Two stereo cameras at each end of a cart look across each other, 30 degrees inward, and need one sealed body (IP65) that fixes their aim; 400 a year. The datum is where the two window planes meet, on the centreline at mid-height: a flat steel web lies 25 mm behind it, and two steel ears have inner faces 129 mm to each side, with M5 clearance holes 22.5 mm ahead, 7 mm up and down. Each camera, 90 x 25 x 25 mm, is centred 80 mm out along its plane, with M3 threads for 3 mm of screw 45 mm apart in its back, and a 4.5 mm lead whose plug needs a 16 mm exit, which a slit grommet for a 4 mm wall then seals; a 2 mm cover, 46 mm high, with windows 2 mm thick inside it and 2 mm foam, closes the front by M3 screws at 24 and 96 mm out, 18 mm up and down.

Aim decides the process. Both camera seats and the flat back are machined in one block of 6061, so the angle doesn't depend on folds or welds; a casting would need a mould and the same machining.

Seen from above it is a hollow V, 32 mm deep and 44 mm high, with its flat back against the web. Each face has a pocket of 112 x 26 mm, 28 mm deep: 25 for the camera, 2 for the window and 1 spare. Its extra length holds the lead's plug, beside a 16 mm exit. The remaining 4 mm wall suits the exit's grommet, and lets an M3 x 8 screw with a 1 mm rubber-lipped sealing washer enter the camera by 3 mm.

Round the pocket a bed 1.4 mm deep squeezes the 2 mm foam by 30%, while the cover seats on metal lands above and below. Tapped lugs, 10 mm thick, stand 0.5 mm inside the ears, so the web and not the ears sets the position.

The model, in CadQuery:

```python
"""Pod housing."""

import math
import cadquery as cq

CLEAR = {3: 3.4, 4: 4.5, 5: 5.5, 6: 6.6, 8: 9, 10: 11}  # clearance holes for screws
T, SIDE_T = 4, 5
SIDE_X = 142
INNER_X = SIDE_X - SIDE_T
RAIL_X = INNER_X - T
C = 3
WEB_Y = 575
SHIM_T = 1
EAR_X = RAIL_X - SHIM_T  # the pod bracket's outside
POD_Y = 600
POD_ANGLE = 30
POD_L = 129
POD_DEPTH = 32
POD_H = 44
POD_STEP, POD_END_H, POD_CORNER = 110, 31, 6.5
POD_BACK = POD_Y - WEB_Y  # the flat back seats on the bracket's web, which sets the cameras' aim
LUG_X, LUG_T, LUG_BACK, LUG_HOLE_Y, LUG_HOLE_Z, LUG_TAP = EAR_X - C - 0.5, 10, 14, 22.5, 7, 15
CAMERA_S = 80
CAMERA_PITCH = 45
POCKET_S, POCKET_L, POCKET_H, POCKET_DEPTH = 70, 112, 26, 28  # with room for an angled USB-C plug at the camera's inner end
EXIT_S, EXIT_D = 25, 16  # the hole passes the lead's straight USB-C plug
GASKET_GAP = 1.4
GASKET_FROM = 11
FACE_HOLES = [(s, z) for s in (24, 96) for z in (-18, 18)]
FACE_TAP, FACE_DRILL = 7, 10  # depths


def both_sides(*half):
    """Half an outline, followed by its mirror image."""
    return [*half, *[(-corner[0], *corner[1:]) for corner in half[::-1] if corner[0]]]


ALONG = cq.Vector(math.cos(math.radians(POD_ANGLE)), -math.sin(math.radians(POD_ANGLE)), 0)
BEHIND = cq.Vector(-ALONG.y, ALONG.x, 0)
POD_FACES = [
    cq.Plane(origin=(0, 0, 0), xDir=(way * ALONG.x, ALONG.y, 0), normal=(-way * BEHIND.x, -BEHIND.y, 0))
    for way in (-1, 1)
]


def pod_point(s, depth):
    return (ALONG * s + BEHIND * depth).toTuple()[:2]


def pod_plan():
    """The housing from above: a hollow V with a lug at each end. A corner's third number is its radius."""
    lug_in = LUG_X - LUG_T
    return both_sides(
        (0, 0, POD_CORNER),
        pod_point(POD_L, 0),
        pod_point(POD_L, (LUG_X - POD_L * ALONG.x) / BEHIND.x),
        (LUG_X, -LUG_BACK, 3),
        (lug_in, -LUG_BACK, 3),
        (*pod_point((lug_in - POD_DEPTH * BEHIND.x) / ALONG.x, POD_DEPTH), POD_CORNER),
        (*pod_point((POD_BACK - POD_DEPTH * BEHIND.y) / ALONG.y, POD_DEPTH), 10),
    )


housing = (
    cq.Workplane("XY")
    .workplane(offset=-POD_H / 2)
    .polyline([corner[:2] for corner in pod_plan()])
    .close()
    .extrude(POD_H)
)
for x, y, *radius in pod_plan():
    if radius:
        housing = housing.edges(cq.selectors.NearestToPointSelector((x, y, 0))).fillet(radius[0])

for face in POD_FACES:
    housing = (
        housing.copyWorkplane(cq.Workplane(face))
        # the ends step in behind the face plate's round corners
        .pushPoints([(POD_STEP + 30, way * (POD_END_H / 2 + 5)) for way in (-1, 1)])
        .rect(60, 10)
        .cutBlind(-70)
        .pushPoints([(POCKET_S, 0)])
        .slot2D(POCKET_L, POCKET_H)
        .cutBlind(-POCKET_DEPTH)
        # the gasket's bed; the face plate seats on the lands beside it
        .pushPoints([(GASKET_FROM + POD_L, 0)])
        .slot2D(2 * POD_L, POD_END_H)
        .cutBlind(-GASKET_GAP)
        .pushPoints(FACE_HOLES)
        .circle(3 / 2)
        .cutBlind(-FACE_TAP)
        .pushPoints(FACE_HOLES)
        .circle(2.5 / 2)
        .cutBlind(-FACE_DRILL)
        .pushPoints([(CAMERA_S + k * CAMERA_PITCH / 2, 0) for k in (-1, 1)])
        .circle(CLEAR[3] / 2)
        .cutBlind(-POD_DEPTH)
        .pushPoints([(EXIT_S, 0)])
        .circle(EXIT_D / 2)
        .cutBlind(-POD_DEPTH)
    )

for way in (-1, 1):
    housing = (
        housing.copyWorkplane(cq.Workplane("YZ", origin=(way * LUG_X, 0, 0)))
        .pushPoints([(-LUG_HOLE_Y, z) for z in (-LUG_HOLE_Z, LUG_HOLE_Z)])
        .circle(5 / 2)
        .cutBlind(-way * LUG_TAP)
    )

result = housing
```
